A 75 g battery is strapped to the flat top of a small drone and must not slide or rest on anything hard.

From the centre of the plate: two screw heads under the battery's ends stand 2.5 mm high at 27.7 mm fore and aft. Strap slots 16 mm long and 2.3 mm wide lie across each axis, centred 14.7 mm out on all four sides, and the strap may use either pair. M2 board holes at the corners of 16 and 20 mm squares should stay open.

Design the piece that goes between plate and battery. It stays on the drone when the battery is changed. 2,000 a year.

The screw heads set the height and the slots set the outline. The pad is 2.5 mm thick with 0.3 mm studs on top, 2.8 mm in all, so the battery rides 0.3 mm above the heads. A very tight strap will use up part of that, which should be checked.

The plan is a cross, 25.6 mm long each way with arms 12 mm wide. Its ends stop 0.75 mm short of the strap slots. Between the arms the board holes stay uncovered, with room for screws from above. Arms 13.8 mm wide would overlap a 3.5 mm screw head on the 16 mm square by 0.65 mm and keep screws out of those four holes. At 12 mm, 0.25 mm is left beside each head. An 8 mm hole in the middle saves rubber.

Chloroprene rubber grips the battery's wrapping and cushions it. The studs, 1 mm squares set cornerwise, give the surface its bite. Pressing and curing in a shut mould forms studs and outline in one step. The back is left flat for an adhesive film, so the pad stays in place when the battery comes off.

The part in CadQuery (millimetres):

```python
"""Battery pad."""

import math
import cadquery as cq

PAD_L, PAD_W, PAD_T, PAD_R, PAD_BORE = 25.6, 12, 2.5, 0.8, 8  # the arms clear 3.5 mm screw heads on the 16 mm square
STUD, STUD_PITCH, STUD_H = 1, 2, 0.3
PAD_SEAM = 0.3

reach, step = int(PAD_L / STUD_PITCH), STUD_PITCH / 2
grid = [(i * step, j * step) for i in range(-reach, reach + 1) for j in range(-reach, reach + 1) if (i + j) % 2 == 0]
studs = [(x, y) for x, y in grid if min(abs(x), abs(y)) < PAD_W / 2 and math.hypot(x, y) > PAD_BORE / 2 + STUD * 0.8]

cross = (
    cq.Workplane("XY")
    .rect(PAD_L, PAD_W)
    .extrude(PAD_T)
    .union(cq.Workplane("XY").rect(PAD_W, PAD_L).extrude(PAD_T))
    .edges("|Z")
    .fillet(PAD_R)
)
bore = cq.Workplane("XY").circle(PAD_BORE / 2).extrude(PAD_T)
seams = (
    cq.Workplane("XY")
    .pushPoints([(0, side * across / 2) for across in (PAD_L, PAD_BORE) for side in (-1, 1)])
    .polygon(4, PAD_SEAM * math.sqrt(2))
    .extrude(PAD_T)
)
grip = (
    cq.Workplane("XY")
    .workplane(offset=PAD_T)
    .pushPoints(studs)
    .polygon(4, STUD * math.sqrt(2))
    .extrude(STUD_H)
)
pad = cross.cut(bore).cut(seams).union(grip)

result = pad
```
